The cap closes a micro servo from below, shelters its circuit board and lets the lead out.

Datum: centre of the base, X toward the motor, Z up; mm.
- Case outline 23 × 12; seam at z = 5.6.
- Board 20.4 × 9.3, its corners cut off by 2.4 to let the screws pass, underside z = 3.1, upper face z = 3.9, with parts up to 1.8 tall beneath. It hangs on soldered legs and needs backing.
- Motor can, 10 wide across Y, at x = 6.35, down to z = 4.
- Middle case: tongues 0.5 thick and 0.4 deep, 12 long at y = ±5.1 centred on x = −2, and 5 long at x = 10.7. A bar 3.3 wide closes over the lead at z = 5, from x = −10.45 out to x = −12.5; a rib under its inner end, 0.6 long, reaches down to z = 4.75 and grips the lead.
- Lead: three 1.1 wires side by side on the board's level, leaving toward −X.
- Four screws at x = ±10, y = ±4.4: 1.2 diameter, heads 2 × 0.65, not to stand proud of the base.
- Field dust; 300,000 a year.

A shallow ABS tray does this in one moulding, drawn straight down, with half a degree of draft.

The floor is 1.1 mm thick, which leaves 2 mm under the board for its parts. Six small ledges along the sides end 0.15 mm below the board. They back it if it is pushed down, without straining its solder joints. The side walls are hollowed to 10.2 mm round the motor.

The screw heads sit in corner recesses 0.8 mm deep, so they stay inside the base. The floor is raised over each recess to keep about 1.15 mm of plastic under the head. That leaves only 1.15 mm under the board's cut corners, and 1 mm when the board is pushed down onto its ledges, so parts taller than 1 mm must stay 0.7 mm away from those edges.

The tongues enter rebates with 0.05 mm of play, which locates the cap and makes a stepped path for dust where they run. At the lead's end a spout stands 1 mm proud. Its channel is 3.4 mm wide with its floor level with the board's upper face, so the wires run out straight. The bar just meets their tops, and its rib pinches them by 0.25 mm against the channel's floor.

The model, in build123d:

```python
"""Bottom cap."""

import math
from build123d import *

CASE_L, CASE_W = 23, 12
CAP_Z = 5.6
DRAFT = 0.5
SLOPE = math.tan(math.radians(DRAFT))
BODY_R = 1
EDGE_R = 0.3
SEAM_R = 0.15
RECESS, RECESS_R, RECESS_DEPTH = 2.7, 1, 0.8
SPOUT_W, SPOUT_TIP_W, SPOUT_H, SPOUT_OUT, SPOUT_R = 5.8, 4.6, 2.2, 1, 0.4
ROOM_L = 20.9
ROOM_W = 9.7
ROOM_R = 0.8
FLOOR = 1.1
INSIDE_R = 0.3
SCREW_X = 10
SCREW_Y = 4.4
SCREW_CLEAR = 1.3
LIP_X, LIP_T, LIP_H, LIP_L, LIP_END, LIP_PLAY = -2, 0.5, 0.4, 12, 5, 0.05
LEDGE_L, LEDGE_IN, LEDGE_GAP, CORNER_WALL = 1.2, 0.7, 0.15, 0.8
PLAY = 0.1
FLOAT = 0.05
CENTRES, MOTOR_CENTRES = 6, 5.6  # from the output to the gear pin, and on to the motor
OUTPUT_X = -5.25
PIN_X = OUTPUT_X + CENTRES
MOTOR_X = PIN_X + MOTOR_CENTRES
MOTOR_D = 10
MOTOR_ROOM = MOTOR_D + 2 * PLAY
LEG_X = -1.9
BOARD_T = 0.8
BOARD_Z = 3.1
PAD_X = -7.2
BOARD_TOP = BOARD_Z + BOARD_T
WIRE_D = 1.1
ON_BASE = (Align.CENTER, Align.CENTER, Align.MIN)
SCREW_PLACES = [(x * SCREW_X, y * SCREW_Y) for x in (-1, 1) for y in (-1, 1)]


def level(z):
    return Plane.XY.offset(z)


def rim(part, z):
    """The outer edges of the faces that lie flat at height z."""
    return [e for f in part.faces().filter_by(Plane.XY) if abs(f.center().Z - z) < 1e-4 for e in f.outer_wire().edges()]


def flatted(d, flats):
    """The motor's section."""
    with BuildSketch() as outline:
        Circle(d / 2)
        Rectangle(flats, d + 1, mode=Mode.INTERSECT)
    return outline.sketch


def drafted(length, width, radius, start, end, grows=False):
    """A round-cornered block that has these sizes at height start, and narrows by the draft toward end, or grows."""
    inset = abs(end - start) * SLOPE * (-1 if grows else 1)
    with BuildPart() as block:
        for z, less in ((start, 0), (end, inset)):
            with BuildSketch(level(z)):
                RectangleRounded(length - 2 * less, width - 2 * less, radius - less)
        loft(ruled=True)
    return block.part


def room(mouth, end):
    """The inside of the middle case or the cap from its mouth to its closed end, with its walls hollowed for the motor."""
    with BuildPart() as hollow:
        add(drafted(ROOM_L, ROOM_W, ROOM_R, mouth, end))
        for z, less in ((mouth, 0), (end, 2 * abs(end - mouth) * SLOPE)):
            with BuildSketch(level(z)):
                with Locations((MOTOR_X, 0)):
                    add(flatted(MOTOR_ROOM - less, ROOM_L - 2 * MOTOR_X - less))
        loft(ruled=True)
        fillet(rim(hollow, end), INSIDE_R)
    return hollow.part


def lips(play=0):
    """The tongues under the middle case, along both sides and the motor's end."""
    with BuildSketch() as outline:
        with Locations((LIP_X, 0)):
            with GridLocations(0, ROOM_W + LIP_T, 1, 2):
                Rectangle(LIP_L + 2 * play, LIP_T + 2 * play)
        with Locations(((ROOM_L + LIP_T) / 2, 0)):
            Rectangle(LIP_T + 2 * play, LIP_END + 2 * play)
    return outline.sketch


with BuildPart() as cap:
    add(drafted(CASE_L, CASE_W, BODY_R, CAP_Z, 0))
    chamfer(rim(cap, CAP_Z), SEAM_R)
    with BuildSketch():
        with GridLocations(CASE_L, CASE_W, 2, 2):
            RectangleRounded(2 * RECESS, 2 * RECESS, RECESS_R)
    extrude(amount=RECESS_DEPTH, mode=Mode.SUBTRACT)

    # Spout for the lead
    with BuildPart() as spout:
        with BuildSketch(level(CAP_Z)) as plan:
            half = [(-ROOM_L / 2, SPOUT_W / 2), (-CASE_L / 2 + SEAM_R, SPOUT_W / 2), (-CASE_L / 2 - SPOUT_OUT, SPOUT_TIP_W / 2)]
            Polygon(*half, *[(x, -y) for x, y in reversed(half)], align=None)
            fillet(plan.vertices().group_by(Axis.X)[0], SPOUT_R)
        extrude(amount=-SPOUT_H)
        fillet([e for e in rim(spout, CAP_Z - SPOUT_H) if e.center().X < -CASE_L / 2], EDGE_R)
    with Locations((-CASE_L / 2, 0, BOARD_TOP)):
        Box(4 * SPOUT_OUT, 3 * WIRE_D + 2 * LIP_PLAY, CAP_Z, align=ON_BASE, mode=Mode.SUBTRACT)

    # Tray, rebates for the tongues, ledges that back the board and screw ways
    add(room(CAP_Z, FLOOR), mode=Mode.SUBTRACT)
    extrude(level(CAP_Z) * lips(LIP_PLAY), amount=-LIP_H - FLOAT, mode=Mode.SUBTRACT)
    with BuildPart():
        with BuildSketch(level(FLOOR - FLOAT)):
            with GridLocations(CASE_L, CASE_W, 2, 2):
                RectangleRounded(2 * (RECESS + CORNER_WALL), 2 * (RECESS + CORNER_WALL), RECESS_R + CORNER_WALL)
            RectangleRounded(ROOM_L + LIP_T, ROOM_W + LIP_T, ROOM_R, mode=Mode.INTERSECT)
        extrude(amount=RECESS_DEPTH + 2 * FLOAT)
    with BuildSketch(level(FLOOR)):
        with Locations([(x, side * (ROOM_W - LEDGE_IN + LIP_T) / 2) for x in (PAD_X + LEDGE_L, LEG_X, MOTOR_X) for side in (-1, 1)]):
            Rectangle(LEDGE_L, LEDGE_IN + LIP_T)
    extrude(amount=BOARD_Z - LEDGE_GAP - FLOOR, taper=2 * DRAFT)
    with Locations([(x, y, RECESS_DEPTH) for x, y in SCREW_PLACES]):
        Cone(SCREW_CLEAR / 2, SCREW_CLEAR / 2 + (CAP_Z - RECESS_DEPTH) * SLOPE, CAP_Z - RECESS_DEPTH, align=ON_BASE, mode=Mode.SUBTRACT)

result = cap.part
```
